Design the frame between the front glass and the 27 inch panel of a cart's display upright. Datum: x from the middle, d rearward from the glass's front, s upward from the picture's lower edge; mm.
- A pane 366 x 681 x 4, from s -31 to 650, is taped to its front, with the tape's rear face at d 4.8.
- The picture, 336 wide and 598 high, must show in full.
- A chassis 362.4 wide slides in from behind. Four M5 screws a side, at d 40 and s 125, 240, 355 and 470, go through chassis and bezel into side rails whose faces stand at x ±183.
- Rail bosses 16 across, at (d 49, s -12) and (41.5, 88), and handle tongues from d 17, s 586 upward, come in at both sides.
- It shows as a dark border. Indoors.
- 2,000 a year.

The picture leaves only 14 mm of sheet at each side of the window, too slack alone to carry a taped pane. So the sides fold back into flanges, which stiffen those strips and also take the screws to the rails.

It is 1.5 mm aluminium 5052, laser-cut with two bends on the brake: 366 mm wide, 683 high, the flanges reaching back to d 45. Inside the flanges are 363 mm apart, which gives the 362.4 mm chassis 0.3 of play a side. The screws draw that up.

Behind d 16 the flanges are cut away up to s 105 and from s 535 upward. Rail bosses and handle tongues pass there, and the 11 mm of flange that stays keeps the corners stiff. The 5.5 mm holes clear the M5 screws. Black powder coat makes the border disappear behind the glass.

The window is 338 x 600, 1 mm larger than the picture all round. At exactly the picture's size, its corners, rounded 1 mm, would hide 0.4 mm of each picture corner, and any shift of the panel would hide a strip along an edge. The panel can sit up to 0.75 mm too high or too low: 0.5 from the M5 holes in bezel and chassis, and 0.25 from its own M4 holes. The tape's designer is asked for an opening of 339 x 601, so that the tape stays 0.5 mm back from the window's edge.

The part in build123d (millimetres):

```python
"""Bezel."""

import math
from build123d import *

SHEET = 1.5  # aluminium sheet and its inner bend radius
CLEAR = {3: 3.4, 4: 4.5, 5: 5.5, 6: 6.6, 8: 9, 2.9: 3.3, 3.5: 4}  # clearance holes
PICTURE_W, PICTURE_H = 336, 598
GLASS_S = (-32, 651)
GLASS_T = 4
TAPE = 0.8
BEZEL_D, BEZEL_X, BEZEL_DEPTH = GLASS_T + TAPE, 183, 45
CHASSIS_SCREW_D, CHASSIS_SCREW_S = 40, (125, 240, 355, 470)  # a straight driver lies across the open chassis


def tan(degrees):
    return math.tan(math.radians(degrees))


def oblong(x0, x1, y0, y1, r=0):
    return [(x0, y0, r), (x1, y0, r), (x1, y1, r), (x0, y1, r)]


def sides_at(corners, k):
    """The directions of the two sides that meet at corner k, and the angle between them."""
    before, here, after = [Vector(*corners[i % len(corners)][:2]) for i in (k - 1, k, k + 1)]
    a, b = (here - before).normalized(), (after - here).normalized()
    return a, b, math.atan2(a.cross(b).Z, a.dot(b))


def grown(corners, grow, least=0.3):
    """Corners (x, y) or (x, y, radius), anticlockwise and moved outward by grow."""
    if sum(a[0] * b[1] - b[0] * a[1] for a, b in zip(corners, corners[1:] + corners[:1])) < 0:
        corners = corners[::-1]
    moved = []
    for k, (x, y, *radius) in enumerate(corners):
        a, b, turn = sides_at(corners, k)
        step = grow / (1 + a.dot(b))
        moved.append((x + (a.Y + b.Y) * step, y - (a.X + b.X) * step, max(radius[0] + grow * math.copysign(1, turn), least) if any(radius) else 0))
    return moved


def contour(corners, z=0.0, grow=0.0):
    """The lines and arcs round corners, in order."""
    corners, spans, edges = grown(corners, grow, 0.01), [], []
    for k, (x, y, r) in enumerate(corners):
        a, b, turn = sides_at(corners, k)
        tip, reach = Vector(x, y, z), r * math.tan(abs(turn) / 2)
        spans.append((tip - a * reach, tip + (b - a).normalized() * (r / math.cos(turn / 2) - r) if r else tip, tip + b * reach, r))
    for (start, middle, end, r), following in zip(spans, spans[1:] + spans[:1]):
        edges += [Edge.make_three_point_arc(start, middle, end)] if r else []
        edges += [Edge.make_line(end, following[0])] if (following[0] - end).length > 1e-6 else []
    return edges


def outline(corners, z=0.0, grow=0.0):
    return Wire(contour(grown(corners, grow), z))


def prism(corners, z0, z1, plane=Plane.XY, grow=0.0):
    return Solid.extrude(plane * Face(outline(corners, z0, grow)), plane.z_dir * (z1 - z0))


def post(at, d, root, tip, draft=1.0):
    """A round boss or core pin along z, d across at its tip."""
    plane = Plane((at[0], at[1], root), z_dir=(0, 0, tip - root))
    return Solid.make_cone(d / 2 + abs(tip - root) * tan(draft), d / 2, abs(tip - root), plane) if draft else Solid.make_cylinder(d / 2, abs(tip - root), plane)


def bore(at, d, z0, z1):
    return post(at, d, z0, z1, 0)


def folded(path, t, r):
    """Corners of a bent section: sheet t thick to the left of the path, inner radius r."""
    points, near, far = [Vector(*p) for p in path], [], []
    for k, p in enumerate(points):
        a = (p - points[k - 1] if k else points[1] - p).normalized()
        b = (points[k + 1] - p).normalized() if k < len(points) - 1 else a
        q, left = p + Vector(-a.Y - b.Y, a.X + b.X) * (t / (1 + a.dot(b))), a.cross(b).Z
        near.append((p.X, p.Y, 0 if abs(left) < 1e-9 else r + t * (left > 0)))
        far.append((q.X, q.Y, 0 if abs(left) < 1e-9 else r + t * (left < 0)))
    return near + far[::-1]


def picture(margin=0.0):
    return oblong(-PICTURE_W / 2 - margin, PICTURE_W / 2 + margin, -margin, PICTURE_H + margin, 1)


def prism_hole(at, d):
    """A hole through both sides of the upright at d, s."""
    return bore(at, d, -200, 200).moved(Plane.YZ.location)


with BuildPart() as bezel:
    add(prism(folded([(-BEZEL_X, BEZEL_DEPTH), (-BEZEL_X, BEZEL_D), (BEZEL_X, BEZEL_D), (BEZEL_X, BEZEL_DEPTH)], SHEET, SHEET), *GLASS_S))
    add(prism(picture(1), -10, 0, Plane.XZ), mode=Mode.SUBTRACT)  # shows the whole picture, even if the panel sits a little off
    for s0, s1 in ((-60, 105), (535, 680)):  # the flanges are cut back beside rail bosses and handle tongues
        add(prism(oblong(16, 60, s0, s1, 3), -200, 200, Plane.YZ), mode=Mode.SUBTRACT)
    add([prism_hole((CHASSIS_SCREW_D, s), CLEAR[5]) for s in CHASSIS_SCREW_S], mode=Mode.SUBTRACT)

result = bezel.part
```
